- Carries the eye of a levelling rod beside a casting, held at one end only.
- Datum: the casting's machined boss face. The boss is at least 82 mm across and 46 deep, in iron or aluminium, and may be bored and threaded.
- The eye's sealed bearing is 40 × 68 × 21. Its inner ring starts 15 mm from the datum, and a loose 5 mm spacer ring lies beyond it. Both must be clamped.
- The eye's throat round the shaft is 62 mm in diameter. A cap closes the eye 53 mm from the datum.
- Load: 3 kN across the shaft at rest, 6 kN when braking, reversing as the rod swings.
- Fitters must be able to remove it from the cap's side.
- 4,800 a year.

A shaft held at one end is governed by its root. The bearing's middle is 25.5 mm from the boss, so 6 kN bends the root with 153 N m.

The tail has a fitted seat of 32 mm, 14 long, then an M24 × 3 thread down to 46. The seat centres the shaft and the thread pulls its collar onto the boss. At the seat the bending stress is 48 MPa. If the 19.5 mm groove behind the seat took the whole moment, it would see 210 MPa before preload. Quenched and tempered 42CrMo4 bears that.

The collar is 50 mm in diameter and 15 long, so it sets the bearing's place and stays 6 mm clear of the throat. A 40 mm journal follows, with a thread for a standard slotted nut that clamps ring and spacer.

The end lies at 52, 1 mm short of the cap. A 14 mm hexagon socket in it takes the key. Every other feature is round, so the shaft is turned from bar.

The model, in CadQuery:

```python
"""Stub shaft."""

import math
import cadquery as cq

LEAD_IN = 1
EYE_GAP = 3
EYE_BEARING = (40, 68, 21)
WRIST_SEAL = (50, 62, 7)
SEAL_LEAD_IN = (2, 4.3)
SMALL_NUT = (40, 58, 9)
EYE_SHOULDER = 12
EYE_SPACER = 5
STUB_SEAT = (32, 14, 46, 24, 3)


def sleeve(bore, outside, start, end):
    return cq.Workplane("XY", origin=(0, 0, start)).circle(outside / 2).circle(bore / 2).extrude(end - start)


STUB_RELIEF = 5
STUB_PLAY = 0.03
STUB_COLLAR = EYE_GAP + EYE_SHOULDER
STUB_REACH = STUB_COLLAR + EYE_BEARING[2] + EYE_SPACER  # from the shoulder to the nut, which the spacer keeps off the lugs of the circlip that holds the bearing in its eye
STUB_KEY = (14, 12)  # its socket: across flats, depth


def make_stub_shaft():
    """A shaft that is screwed into its link up to the shoulder at z = 0, with thread-locking compound."""
    seat_d, length, depth, size, pitch = STUB_SEAT
    d = EYE_BEARING[0]
    tip = -depth
    end = STUB_REACH + SMALL_NUT[2] + 2

    thread, seat, step = size / 2, (seat_d - STUB_PLAY) / 2, -length
    radius, track = d / 2, WRIST_SEAL[0] / 2
    tail = [
        (thread - 2, tip),
        (thread, tip + 2),
        (thread, step),
        (seat - LEAD_IN, step),
        (seat, step + LEAD_IN),
        (seat, 0),
        (track, 0),
    ]
    nose = [
        (track, STUB_COLLAR - SEAL_LEAD_IN[1]),
        (track - SEAL_LEAD_IN[0], STUB_COLLAR),
        (radius, STUB_COLLAR),
        (radius, end - LEAD_IN),
        (radius - LEAD_IN, end),
    ]
    shaft = (
        cq.Workplane("XZ")
        .polyline([(0, tip), *tail, *nose, (0, end)])
        .close()
        .revolve(360, (0, 0, 0), (0, 1, 0))
    )

    # Diameter, start and end of the groove behind each thread.
    reliefs = [
        (size - 1.5 * pitch, -length - STUB_RELIEF, -length),
        (d - 2.4, STUB_REACH - 4, STUB_REACH - 0.5),
    ]
    for bore, low, high in reliefs:
        shaft = shaft.cut(sleeve(bore, d + 2, low, high))

    across, deep = STUB_KEY
    socket = (
        cq.Workplane("XY", origin=(0, 0, end))
        .polygon(6, across / math.cos(math.pi / 6))
        .extrude(-deep)
    )
    socket_pilot = (
        cq.Workplane("XY", origin=(0, 0, end))
        .circle((across + 0.5) / 2)
        .extrude(-(deep + 4))
    )
    return shaft.cut(socket).cut(socket_pilot)


result = make_stub_shaft()
```
